A robot mower's battery pack, 560 g, is pushed up into a bay from below and must neither rattle nor hop when the mower crosses roots; one part on top of the pack has to take up the gap. Measured from the middle of the pack's top, which is nominally 100 (x) by 40 (y) but measures 39 over its two rows of round cells and 30 in the hollows between them, the bay's ceiling lies 3.5 mm above it, and at x = -40, y = 12 a 16 × 8 socket rises through a 21 × 13 opening in that ceiling and must stay free. Reckon with bumps of three times the pack's weight, about 16 N, in a dry bay, and 60,000 pieces a year.

The gap varies with the pack's and the bay's tolerances, so the filler has to be soft. A moulded rib would either rattle or jam. I cut a plain pad from 5 mm foam sheet with a steel-rule die, which is cheap and needs no mould.

In the 3.5 mm gap the foam is squeezed by 1.5 mm, or 30 %, so it still presses if the gap grows by a few tenths. It measures 56 × 36 mm. Lengthwise it ends at x = -28, 1.5 mm short of the opening for the plug, and across the pack it stays 1.5 mm inside the cells' crests and overhangs the hollows between them by up to 3 mm. The 16 N bump spreads over the about 1,900 mm² that bear on the pack, or 8 kPa; the foam's grade has to be checked against that. The corners have a 4 mm radius. The pad is glued to the pack, so that it can't slip over the opening as the pack is pushed up.

The part in build123d (millimetres):

```python
"""Battery pad."""

import math
from build123d import *

BATTERY = (100, 40, 68)
PAD_T = 5


def oblong(w, l, r, x=0, y=0):
    return [(x + w / 2, y - l / 2, r), (x + w / 2, y + l / 2, r), (x - w / 2, y + l / 2, r), (x - w / 2, y - l / 2, r)]


def outline(corners, inset=0, z=0):
    """The wire through anticlockwise corners (x, y, radius), drawn in by inset."""
    points, turns = [Vector(c[0], c[1], z) for c in corners], []
    for k, p in enumerate(points):
        a, b = (p - points[k - 1]).normalized(), (points[(k + 1) % len(points)] - p).normalized()
        side, left = math.copysign(1, a.cross(b).Z), Vector(-a.Y - b.Y, a.X + b.X).normalized()
        cos = math.sqrt((1 + a.dot(b)) / 2)
        p, r = p + left * (inset / cos), corners[k][2] and max(corners[k][2] - side * inset, 0.5)
        reach = r * math.sqrt(1 - cos * cos) / cos
        turns.append((p - a * reach, p + left * (side * r * (1 / cos - 1)), p + b * reach, r))
    edges = []
    for k, (start, mid, end, r) in enumerate(turns):
        edges += [Edge.make_line(turns[k - 1][2], start)] + ([Edge.make_three_point_arc(start, mid, end)] if r else [])
    return Wire(edges)


PAD = oblong(56, BATTERY[1] - 4, 4)

with BuildPart() as pad:
    extrude(Face(outline(PAD)), PAD_T, (0, 0, 1))

result = pad.part
```
